Please design the upper arm of the steering handle on a walk-along warehouse machine; we need 300 a year. It grows out of an upright stem, a box tube 31.75 mm deep and 76.2 mm wide with 2 mm walls and 3 mm corners. Take the knee, where the two centrelines meet, as datum; it is 600 mm above the floor. From there the arm leans back 48 degrees from the stem. Two bent grips of 15.9 mm tube join its narrow sides, each at two places, centred 975 and 894 mm above the floor. A flat switch plate closes the top, with two 12 mm push buttons at 17 mm to each side of the middle, reaching 20 mm down from the plate's face. Their cable comes up through the stem. The operator pulls with up to 150 N at the grips. Indoor use.

The arm must carry 150 N from the grips to the knee and hide a cable. I use the stem's own section, 31.75 x 76.2 x 2 mm in S235, so the two tubes meet wall to wall and the cable runs straight through.

The grips' upper ends sit (975.4 - 600) / cos 48° = 561 mm along the arm. I make its centreline 575 mm, which leaves 14 mm above their centres for the welds. The top is cut square for the switch plate. Inside, 27.7 x 72.2 mm is free for the buttons.

The foot is mitred at 24 degrees, half the bend, so that both tubes show the same cut face and the weld closes all round.

Bending at the knee is 150 x 0.56 = 84 N m. With a section modulus of 4,700 mm³ that is 18 MPa, so the wall is set by welding and not by strength. It takes two saw cuts and no drilling.

The part in CadQuery (millimetres):

```python
"""Tiller crank. The origin is the knee; the arm is drawn upright along z, and leans 48 degrees toward -x when fitted."""

import math
import cadquery as cq

STEM_DEPTH, STEM_WIDTH, STEM_WALL, STEM_R = 31.75, 76.2, 2, 3
STEM_FOOT = -20
CRANK_ANGLE = 48
CRANK_LENGTH = 575


def sin(angle):
    return math.sin(math.radians(angle))


def cos(angle):
    return math.cos(math.radians(angle))


def stem_tube(length):
    foot = cq.Workplane("XY", origin=(0, 0, STEM_FOOT))
    outer = foot.rect(STEM_DEPTH, STEM_WIDTH).extrude(length - STEM_FOOT).edges("|Z").fillet(STEM_R)
    bore = (
        foot.rect(STEM_DEPTH - 2 * STEM_WALL, STEM_WIDTH - 2 * STEM_WALL)
        .extrude(length - STEM_FOOT)
        .edges("|Z")
        .fillet(STEM_R - STEM_WALL)
    )
    return outer.cut(bore)


# everything below the mitre plane at the knee
mitre = cq.Plane(
    origin=(0, 0, 0),
    xDir=(cos(CRANK_ANGLE / 2), 0, -sin(CRANK_ANGLE / 2)),
    normal=(sin(CRANK_ANGLE / 2), 0, cos(CRANK_ANGLE / 2)),
)
waste = cq.Workplane(mitre).rect(2 * STEM_WIDTH, 2 * STEM_WIDTH).extrude(-STEM_WIDTH)

result = stem_tube(CRANK_LENGTH).cut(waste)
```
